- Foot for each of four legs under a hot vacuum chamber. The chamber is pushed into its cabinet from behind, then bolted down from below with M8.
- Datum: bolt axis at the foot's underside; x outward from the chamber's middle, y backward, in mm.
- It slides on a laminate strip, x −20 to 20.
- Guide rail: flanges with inner faces at x −42 and 42, rising to 7 above the underside.
- The leg, a stainless 304 channel, stands on it from x 2.5 to 18.5, y −15 to 15, open toward the bolt.
- The front feet stop against 10 mm round screw heads centred at y −23.
- Heat later moves some feet up to 2.2 outward.
- Chamber and load weigh 169 kg, 415 N a foot.
- 2,000 a year.

Besides carrying 415 N, this plate steers the chamber on its way in and sets where it stops. Its outline does both.

The inner end reaches x −40.5, 1.5 mm from the rail's flange, and runs along it as a guide. The hot chamber later moves its feet outward, away from that flange, so they cannot jam. The plate is 36 mm long in the direction of travel. Its front edge, at y −18, therefore meets the stop's head just as the bolt hole comes into line. R6 corners help it past small steps.

The outer end, at x 22, leaves 3.5 mm beyond the leg, and there are 3 mm on each side, enough for a fillet weld.

A thickness of 8 mm gives the M8 thread one full diameter of length, so no nut has to be held inside the cabinet.

It is stainless 304 like the leg. The blank is laser-cut, drilled, tapped and tumbled, then welded on and passivated with the chamber.

The model, in CadQuery:

```python
"""Leg foot. Its toe, toward -x, runs along the flange of a base rail"""

import cadquery as cq

RUNNER_W = 90
RUNNER_T = 3
FOOT_T, FOOT_W, FOOT_OUT, FOOT_PLAY = 8, 36, 22, 1.5

toe = RUNNER_W / 2 - RUNNER_T - FOOT_PLAY
result = (
    cq.Workplane("XY")
    .center((FOOT_OUT - toe) / 2, 0)
    .rect(toe + FOOT_OUT, FOOT_W)
    .extrude(FOOT_T)
    .edges("|Z")
    .fillet(6)
    .cut(cq.Workplane("XY").circle(4).extrude(FOOT_T))
)
```
